A robot arm stands on a force sensor with three feet. This plate joins the sensor to the customer's bench. Datum: the plate's top face and the sensor's axis, x forward, angles from x.

- Bench: M12 x 30 socket screws at x = -165 and 135 mm, y = ±160 mm. Their heads must not stand above the top face.
- Sensor feet: at 45, 180 and 315°, a pair of M10 bolts 23 mm apart, centred at radius 129.5 mm. The bolts reach 21 mm below the top face.
- Two 6 x 16 mm pins, half their length in the plate, at radius 129.5 mm and 45 and 315°. They locate the sensor.
- Load: 650 N of weight, with a tilting moment of up to 630 N m in any direction, taken at the plate's top face.
- Room on the bench: 450 x 450 mm.
- Two people lift the whole arm, so mass counts.
- Coolant splashes. 400 a year.

The plate has to be stiff, flat and light, and it is mostly a bolt pattern. I mill it from 25.4 mm plate of 6061-T6, faced to 25 mm. At 360 x 390 mm it weighs 36 × 39 × 2.5 cm³ × 2.7 g = 9.5 kg; steel of the same size would weigh about 28 kg.

Two things set the thickness. The bench screws' heads are sunk 13 mm deep, which puts them 1 mm under the surface and leaves 12 mm of metal below them. The sensor's bolts find 21 mm of thread, twice their diameter, which suits aluminium. Those threads go right through, so there are no blind holes to tap.

A sideways tilt falls on the front feet, 183 mm apart: 630 / 0.183 = 3.4 kN, or 1.7 kN a bolt. An oblique tilt adds about a tenth. That is light work for M10.

The pin holes are reamed 0.02 mm under size, so the pins stay in the plate when the sensor is lifted off. The outline leaves at least 30 mm from each bench bolt's centre to the edge.

The part in CadQuery (millimetres):

```python
"""Mounting plate."""

import math
import cadquery as cq

PLATE_T = 25  # mounting plate
CLEARANCE = {12: 13.5}
COUNTERBORE = {12: 20}
LEAD_IN = 0.5
PIN_PRESS = 0.02  # holes reamed under a pin's size


def polar(r, angle, about=(0, 0)):
    return about[0] + r * math.cos(math.radians(angle)), about[1] + r * math.sin(math.radians(angle))


def grid(us, vs, about=(0, 0)):
    return [(about[0] + u, about[1] + v) for u in us for v in vs]


def both(half):
    return -half, half


PLATE_X, PLATE_Y = (-195, 165), 195
FLOOR_BOLTS = grid((-165, 135), both(160))  # they belong to the bench
FLOOR_BOLT_M, FLOOR_BOLT_SEAT = 12, -13
FEET = (45, 180, 315)
TOE_R = 129.5
SENSOR_BOLT_M = 10
PLATE_THREADS = [polar(v, a + 90, polar(TOE_R, a)) for a in FEET for v in both(11.5)]  # tapped through
LOCATING_PIN = (6, 16)
TOE_PINS = [polar(TOE_R, a) for a in FEET[::2]]

# A locating pin is pressed into the lower piece
pin_d = LOCATING_PIN[0] - PIN_PRESS
pin_depth = LOCATING_PIN[1] / 2
drill = round(pin_d - 0.2, 1)

result = (
    cq.Workplane("XY")
    .moveTo(sum(PLATE_X) / 2, 0)
    .rect(PLATE_X[1] - PLATE_X[0], 2 * PLATE_Y)
    .extrude(-PLATE_T)
    .edges("|Z")
    .fillet(10)
    .pushPoints(FLOOR_BOLTS)
    .cboreHole(CLEARANCE[FLOOR_BOLT_M], COUNTERBORE[FLOOR_BOLT_M], -FLOOR_BOLT_SEAT)
    .pushPoints(PLATE_THREADS)
    .hole(SENSOR_BOLT_M)
    .pushPoints(TOE_PINS)
    .cskHole(pin_d, pin_d + 2 * LEAD_IN, 90, depth=pin_depth)
    .pushPoints(TOE_PINS)
    .hole(drill, depth=pin_depth + 1)  # the drill goes past the reamer
)
```
